- Carries the tilting wrist of a robot arm on the end of its forearm.
- Datum: the wrist centre; x runs along the forearm, y along the tilt axis.
- Forearm: face at x -150, spigot 72 x 5, M8 screws on a 108 circle and one 8 mm dowel. The screws go in from the wrist's side.
- Tilt reducer: face at y -43, seat 100 across, six M8 on a 78 circle.
- Tilt: 125 degrees either way. At the ends the tilting housing passes 42 mm from the neck's axis.
- Tilt zero: a 6 mm gauge hole under the disc at y -33; its twin is in the tilting housing at y -62.
- Opposite side: a bearing cartridge, 40 across, is pressed in from y 42 to 30.
- A drive comes through the forearm to bevel gears at the centre. Its bearing, 62 x 12, sits from x -47 to -35 and is fitted from the forearm's end. A sleeve of 62.3 behind it takes the thrust to the forearm, and seals in the neck's bore with an O-ring.
- Load: about 370 N m of static bending at the forearm joint; 660 N m peak about the tilt axis, reversing.
- Greased inside. 25 a year.

The drive bearing has to come in from the forearm, so the neck is bored 62.5 for most of its length. The screw heads on the flange would allow an outside of 95, but at full tilt the housing passes 42 mm from the neck's axis, so I make it 76, which clears by 4 mm. That leaves a wall of 6.75 mm, the narrowest section in the load path: 370 N m over 23,400 mm³ is 16 MPa at rest. Starts and stops multiply and reverse it, so I choose ductile iron, sand cast.

Across the neck lies a barrel of 90 with a disc of 136 for the reducer. These would block a screwdriver on an evenly spaced circle. The eight M8 therefore sit in pairs, 15 degrees either side of each axis, where a straight driver passes barrel and disc.

The cartridge is pressed in, and a set screw from the side keeps it there. Two pads above and below take the grease inlet and outlet.

CAD program (CadQuery, mm):

```python
"""Wrist body."""

import math
import cadquery as cq


def ring(d, count, first=0):
    """Places on a bolt circle."""
    return polar(d, [first + 360 * k / count for k in range(count)])


def polar(d, angles):
    return [(d / 2 * math.cos(math.radians(a)), d / 2 * math.sin(math.radians(a))) for a in angles]


PITCH = {6: 1, 8: 1.25}
PORT_PITCH = 1
CLEAR = {8: 9}
BEARINGS = {"6908": (40, 62, 12)}  # sealed on both sides, with C4 clearance for their tight seats
PLAY = 0.04
LEAD = 0.8
BEARING_FIT = 0.01
FORE_L = 1016
J5_CARRIER_D = 100
J5_CARRIER_BOLTS = ring(78, 6, 30)
FORE_END = 866
NECK_FLANGE_D = 126
WRIST_CIRCLE, WRIST_SPIGOT = 108, 72
WRIST_BOLTS = polar(WRIST_CIRCLE, [90 * k + by for k in range(4) for by in (-15, 15)])  # where a straight driver passes the wrist body
WRIST_DOWEL = polar(WRIST_CIRCLE, [225])
SPIGOT_X = FORE_END - FORE_L - 5
NECK_X, NECK_D, BARREL_D, BARREL_Y, DISC_D, DISC_Y = FORE_END - FORE_L, 76, 90, (-22, 42), 136, -45
J5_FACE, MITRE_BEARING_X, NECK_FLANGE = -43, -35, 12
NECK_BORE, NECK_BORE_X = 62.5, MITRE_BEARING_X - BEARINGS["6908"][2]  # the bearing drops freely as far as its seat
CARTRIDGE_D = 40
CARTRIDGE_Y = (30, 63)
TRUNNION_GROOVE = (38, (33, 39))
WRIST_PAD_D, WRIST_PAD_Z, WRIST_PAD_AT = 16, 47, (0, -6)
MARK_SIZE, MARK_Y, MARK_ANGLE = (4, 16), 31, 31  # J5's witness mark on the barrel


def wrist_casting():
    spigot_r = (WRIST_SPIGOT - PLAY) / 2
    neck = (
        cq.Workplane("XY")
        .polyline([
            (SPIGOT_X, 0),
            (SPIGOT_X, spigot_r - 0.5),
            (SPIGOT_X + 0.5, spigot_r),
            (NECK_X, spigot_r),
            (NECK_X, NECK_FLANGE_D / 2),
            (NECK_X + NECK_FLANGE, NECK_FLANGE_D / 2),
            (NECK_X + NECK_FLANGE, NECK_D / 2),
            (-10, NECK_D / 2),
            (-10, 0),
        ])
        .close()
        .revolve(360, (0, 0, 0), (1, 0, 0))
    )
    barrel = (
        cq.Workplane("XY")
        .moveTo(0, DISC_Y)
        .lineTo(DISC_D / 2, DISC_Y)
        .lineTo(DISC_D / 2, BARREL_Y[0] - 3)
        .tangentArcPoint((DISC_D / 2 - 3, BARREL_Y[0]), relative=False)
        .lineTo(BARREL_D / 2 + 5, BARREL_Y[0])
        .tangentArcPoint((BARREL_D / 2, BARREL_Y[0] + 5), relative=False)
        .lineTo(BARREL_D / 2, BARREL_Y[1])
        .lineTo(0, BARREL_Y[1])
        .close()
        .revolve(360, (0, 0, 0), (0, 1, 0))
    )
    pads = (
        cq.Workplane("XY", origin=(*WRIST_PAD_AT, 0))
        .circle(WRIST_PAD_D / 2)
        .extrude(WRIST_PAD_Z, both=True)
    )
    mark = (
        cq.Workplane("XY", origin=(0, MARK_Y, BARREL_D / 2 - 2))
        .rect(*MARK_SIZE)
        .extrude(3)
        .edges("|Z")
        .fillet(1.9)
        .rotate((0, 0, 0), (0, 1, 0), MARK_ANGLE)
    )
    return barrel.union(neck).union(pads).cut(mark)


def barrel_bore():
    """The reducer's seat, the gear room and the cartridge's seat."""
    carrier_r, seat_r = J5_CARRIER_D / 2, (CARTRIDGE_D - BEARING_FIT) / 2
    room_y = CARTRIDGE_Y[0] - 1
    return (
        cq.Workplane("XY")
        .moveTo(0, DISC_Y)
        .lineTo(carrier_r + LEAD, DISC_Y)
        .lineTo(carrier_r, DISC_Y + LEAD)
        .lineTo(carrier_r, J5_FACE)
        .lineTo(31, J5_FACE)
        .lineTo(31, room_y - 4)
        .tangentArcPoint((27, room_y), relative=False)
        .lineTo(seat_r, room_y)
        .lineTo(seat_r, BARREL_Y[1] - LEAD)
        .lineTo(seat_r + LEAD, BARREL_Y[1])
        .lineTo(0, BARREL_Y[1])
        .close()
        .revolve(360, (0, 0, 0), (0, 1, 0))
    )


def neck_bore():
    """The neck's free bore, the mitre bearing's seat and the cored way into the barrel."""
    seat_r = (BEARINGS["6908"][1] - BEARING_FIT) / 2
    return (
        cq.Workplane("XY")
        .polyline([
            (SPIGOT_X, 0),
            (SPIGOT_X, NECK_BORE / 2 + LEAD),
            (SPIGOT_X + LEAD, NECK_BORE / 2),
            (NECK_BORE_X, NECK_BORE / 2),
            (NECK_BORE_X, seat_r),
            (MITRE_BEARING_X, seat_r),
            (MITRE_BEARING_X, 58.5 / 2),
            (-12, 58.5 / 2),
            (-12, 0),
        ])
        .close()
        .revolve(360, (0, 0, 0), (1, 0, 0))
    )


def drilled(plane, origin, places, d, depth):
    """Flat-ended holes; a negative depth runs against the plane's normal."""
    return cq.Workplane(plane, origin=origin).pushPoints(places).circle(d / 2).extrude(depth)


def grease_port(top, wall, d=6):
    """M6 for an inlet nipple, M8 x 1 for an outlet plug, which comes out while grease is pumped in."""
    inward = -1 if top > 0 else 1
    thread = drilled("XY", (0, 0, top), [WRIST_PAD_AT], d, inward * 10)
    return thread.union(drilled("XY", (0, 0, top), [WRIST_PAD_AT], d - PORT_PITCH, inward * wall))


def make_wrist_body():
    body = wrist_casting().cut(barrel_bore()).cut(neck_bore())

    # J5 carrier bolts, M8
    face = (0, J5_FACE, 0)
    body = body.cut(drilled("XZ", face, J5_CARRIER_BOLTS, 8, -13))
    body = body.cut(drilled("XZ", face, J5_CARRIER_BOLTS, 8 - PITCH[8], -(13 + 2.5 * PITCH[8])))

    # neck flange
    flange = (NECK_X, 0, 0)
    body = body.cut(drilled("YZ", flange, WRIST_BOLTS, CLEAR[8], NECK_FLANGE))
    body = body.cut(drilled("YZ", flange, WRIST_DOWEL, 8, NECK_FLANGE))

    body = body.cut(grease_port(-WRIST_PAD_Z, 17)).cut(grease_port(WRIST_PAD_Z, 17, 8))

    # There is one on each side of a joint; a gauge with two pins enters both only at the axis's zero.
    body = body.cut(drilled("XY", (0, 0, -DISC_D / 2), [(0, -33)], 6, 8))

    # trunnion screw, M6 right through the barrel's wall
    screw_at = (sum(TRUNNION_GROOVE[1]) / 2, 0)
    return body.cut(drilled("YZ", (BARREL_D / 2, 0, 0), [screw_at], 6, -((BARREL_D - CARTRIDGE_D) / 2 + 0.5)))


result = make_wrist_body()
```
